Twelve separate stator teeth close up into a ring of 74.1 mm outside diameter. They need holding together at each end until an aluminium frame at 180 °C is shrunk over them.

Datum: motor axis, z = 0 on the stack's end face. Each tooth has a notch in its back, 3 mm wide and 1.6 deep, open to the outside, at 15° and every 30° from there. One notch also holds a key, which stops 3.5 mm short of the end face. Insulating caps have feet on the end face out to radius 34.3. The frame's bore is 74 mm, and its shoulder, 72 mm inside, bears on your part at z = 1.5. The teeth lock against one another inwards, so only outward movement has to be stopped. 12,000 a year.

One moulded ring does the job of twelve clips. PBT with 30% glass stands the short contact with the hot frame, since it melts at about 225 °C.

The ring is 1.5 mm thick, as the frame's shoulder asks, 73.8 mm outside and 69.8 inside. That leaves 0.1 mm to the frame's bore and 0.6 to the caps' feet. The outer top edge has a 0.3 mm chamfer.

Twelve pegs, 2.9 wide, 1.4 deep and 3 long, enter the notches. Each bears on its notch's floor, so the tooth can't move out, and none reaches the key. They taper by 1.5° to lead in and to leave the mould, which parts at the face they stand on.

A gate mark on the round rim would foul the frame. So the rim has two flats, 72.8 mm across, and the gates sit there, 0.6 mm clear of the bore.

The model, in build123d:

```python
"""Retaining ring."""

from build123d import *

FRAME_W = 80
TEETH = 12
STATOR_D = 74
STATOR_GRIP = 0.1
BACK_NOTCH = (3, 1.6)
PEG_L = 3
RING_OD, RING_ID, RING_T, RING_PEG = 73.8, 69.8, 1.5, (1.4, 2.9)  # the bore leaves 0.6 for the gate's vestige on each cap's foot
RING_AF = 72.8  # across two flats, on which the ring's own gates lie 0.6 clear of the frame
HALF_PITCH = 180 / TEETH
BACK_R = (STATOR_D + STATOR_GRIP) / 2

with BuildPart() as retaining:
    with BuildSketch():
        Circle(RING_OD / 2)
        Rectangle(FRAME_W, RING_AF, mode=Mode.INTERSECT)
        Circle(RING_ID / 2, mode=Mode.SUBTRACT)
    extrude(amount=RING_T)
    chamfer(retaining.faces().sort_by(Axis.Z)[-1].outer_wire().edges(), 0.3)
    with BuildSketch():
        with PolarLocations(BACK_R - BACK_NOTCH[1] + RING_PEG[0] / 2, TEETH, HALF_PITCH):
            Rectangle(*RING_PEG)
    extrude(amount=-PEG_L, taper=1.5)

result = retaining.part
```
